A ball screw's 12 mm journal needs a running surface for its shaft seal. The same piece passes the lock nut's clamping force to the bearing's inner ring.

Measured rearward from the bearing's rear face: the seal, a 16 x 26 x 7 nitrile type, occupies 1 to 8. The journal's M12 x 1 thread begins at 10 and ends at 20. The lock nut is 8 long, with a flat face 20 across. The inner ring is 12 inside and 18 outside.

The screw turns at up to 3,000 rpm, in grease on one side and workshop dust on the other. When the actuator pulls, up to 5 kN passes along this piece on top of the preload. We make 500 actuators a year with one in each.

The seal sets the outside at 16 mm and the journal sets the bore, 12.02 for a close sliding fit. What remains is a 2 mm wall.

I make it 11 long. It covers the seal's whole width and ends 1 mm past the start of the thread, so the lock nut tightens on the sleeve and not on the end of its thread.

At 3,000 rpm the lip rubs at 2.5 m/s, and dust would wear a groove in soft steel. So the sleeve is C45, turned oversize, hardened to 55 HRC, as is usual for a seal's track in dust, and ground all over. Grinding also makes the ends square; a skewed end would bend the journal when the nut is tightened.

The 0.5 mm chamfers help the seal's lip over the edge. They leave end faces from 13 to 15 mm, where 5 kN gives 115 MPa. The nut's clamping force comes on top: if that is another 5 kN, the faces bear 230 MPa, which hardened C45 still carries easily.

The part in OpenSCAD (millimetres):

```openscad
// Seal sleeve.

$fn = 96;

LEAD_IN = 0.5;
BEARING_BORE = 12;
SLEEVE_D = 16;
SLEEVE_L = 11;

// Half section of a plain ring with broken edges.
module ring_section(bore, diameter, length, edge) {
    inner = bore / 2;
    outer = diameter / 2;
    polygon([
        [inner + edge, 0],
        [outer - edge, 0],
        [outer, edge],
        [outer, length - edge],
        [outer - edge, length],
        [inner + edge, length],
        [inner, length - edge],
        [inner, edge]
    ]);
}

rotate_extrude()
    ring_section(BEARING_BORE + 0.02, SLEEVE_D, SLEEVE_L, LEAD_IN);
```
